- Two of these carry the turning wing of a towed vehicle, one on each side of its middle.
- Shaft: a ground stainless tube, 76 mm across, pushed in lengthwise at assembly.
- Housing: a stainless block with an 84 mm bore, 63.4 mm deep. Its inner face lies 24.6 mm from the vehicle's middle plane.
- Between the two blocks an 18 mm thick lever is fixed to the shaft, centred on the middle plane. The bushes must also keep shaft and lever from wandering sideways.
- Worst radial load on one bush: 27 kN. Motion: 15° in all, about 1.3° a second.
- Runs in sea water without grease. The wing must be insulated electrically from the block.
- Yearly need: six.

Slow motion in water without grease, and the need for insulation, point to a plastic bush. Over 76 × 63.4 mm the load is 27 kN/4,818 mm² = 5.6 MPa on average, which acetal carries. It is turned from bar.

The seat is 84.09 mm, a light press in the 84 mm bore. The shaft hole is 76.4 mm, since pressing closes it and acetal swells a little in water. That leaves a wall of 3.8 mm, thin enough to stay stiff under load.

A 96 mm flange, 15.3 mm thick, fills the space between block and lever but for 0.3 mm. The lever is thus trapped between two flanges, and the wing needs no other thrust bearing. The far end has a chamfer 1 mm long outside to start the press, and the bore is eased there too.

The model, in FreeCAD:

```python
"""Spar bush."""

import FreeCAD as App
import Part
from FreeCAD import Vector

INCH = 25.4
SPAR_D = 76
CENTRE_X = 50
SPAR_BUSH_D = 84
SPAR_FLANGE_D = 96
END_PLAY = 0.3
SPAR_BOSS_L = 38
WING_LEVER_T = 18


def turn(profile):
    """Revolves the half section (radius, z) about Z."""
    points = [Vector(r, 0, z) for r, z in profile]
    section = Part.Face(Part.makePolygon(points + points[:1]))
    return section.revolve(Vector(0, 0, 0), Vector(0, 0, 1), 360)


def flanged(bore, seat, length, flange, thick):
    """The half section of a bush whose flange lies on z = 0."""
    return [(bore / 2, 0.5 - length), (bore / 2 + 0.5, -length), (seat / 2 - 0.5, -length), (seat / 2, 1 - length), (seat / 2, 0),
            (flange / 2, 0), (flange / 2, thick), (bore / 2, thick)]


SPAR_BUSH = flanged(SPAR_D + 0.4, SPAR_BUSH_D + 0.09, INCH + SPAR_BOSS_L, SPAR_FLANGE_D, CENTRE_X - INCH - WING_LEVER_T / 2 - END_PLAY)  # the lever traps its flange

result = turn(SPAR_BUSH)
Part.show(result)
```
